We cut strawberry stems between a blade on one gripper jaw and a fixed anvil on the other. This note is for the blade. x = 0 is the anvil's edge at first contact, with the blade's jaw at negative x; y runs along the jaws.

- Seat: a 1 mm shim on the jaw, x −2.5 to −7.5, ending at y = 153; M2 threads at x −5, y 135 and 149.
- Anvil: 0.8 thick, edge from y 156 to 180. It slides into the 1 mm gap between blade and jaw, up to 4.8 deep.
- Anvil's screw heads: 3.8 across, at x 5, y 135 and 149, at the blade's level.
- Slot over the anvil for the blade: 1.5 high.
- Guard's pocket: y 129 to 181, back to x = −7.6.

Cutting takes about 15 N; the grip is set to 30 N. Wet, acid juice, frequent washing. Ten a year, plus spares.

Acid juice and washing call for stainless steel, and an edge calls for one that hardens. That is 420, laser-cut from 0.8 mm sheet, hardened to 52 HRC and then ground. The sheet fits the 1.5 mm slot with 0.7 mm to spare.

The edge runs from y = 156 to 180, opposite the anvil. It has a single 20° bevel, 2.2 mm wide, on the face toward the jaw. If blade and anvil touch, the slope rides over the anvil's edge and the sharp edge stays clear of it.

Behind the edge the outline steps back 2.5 mm. At full travel the blade is 4.8 mm past the anvil's edge, while the anvil's screw heads begin at 5 − 1.9 = 3.1 mm. A straight front would hit them; the stepped one stops at 2.3 mm.

Two 2.1 mm holes take the M2 screws, so a blunt blade is changed without touching the jaw.

The model, in build123d:

```python
"""Stem blade. Its edge is at x = 0, on the face z = 0, which lies away from the jaw; the bevel leads it in over the anvil."""

import math
from build123d import *

TANG = (2.5, 7.5)
BLADE, BLADE_BEVEL, BLADE_ENDS, BLADE_HEEL, BLADE_SCREWS = 0.8, 20, (130, 180), 156, [(5, 135), (5, 149)]  # the anvil has the blade's outline
SHIM_END = 153


def make_stem_anvil():
    """The stem lies against its edge, x = 0, while the blade passes over it."""
    rear, front = BLADE_ENDS
    with BuildPart() as part:
        with BuildSketch():
            Polygon((TANG[0], rear), (TANG[1], rear), (TANG[1], front), (0, front), (0, BLADE_HEEL), (TANG[0], BLADE_HEEL - 1), align=None)
            with Locations(*BLADE_SCREWS):
                Circle(1.05, mode=Mode.SUBTRACT)
        extrude(amount=BLADE)
    return part.part


with BuildPart() as part:
    mirror(make_stem_anvil(), Plane.YZ)
    with BuildSketch(Plane.XZ.offset(-BLADE_ENDS[1])):
        Polygon((0, 0), (0, BLADE), (-BLADE / math.tan(math.radians(BLADE_BEVEL)), BLADE), align=None)
    extrude(amount=BLADE_ENDS[1] - SHIM_END, mode=Mode.SUBTRACT)

result = part.part
```
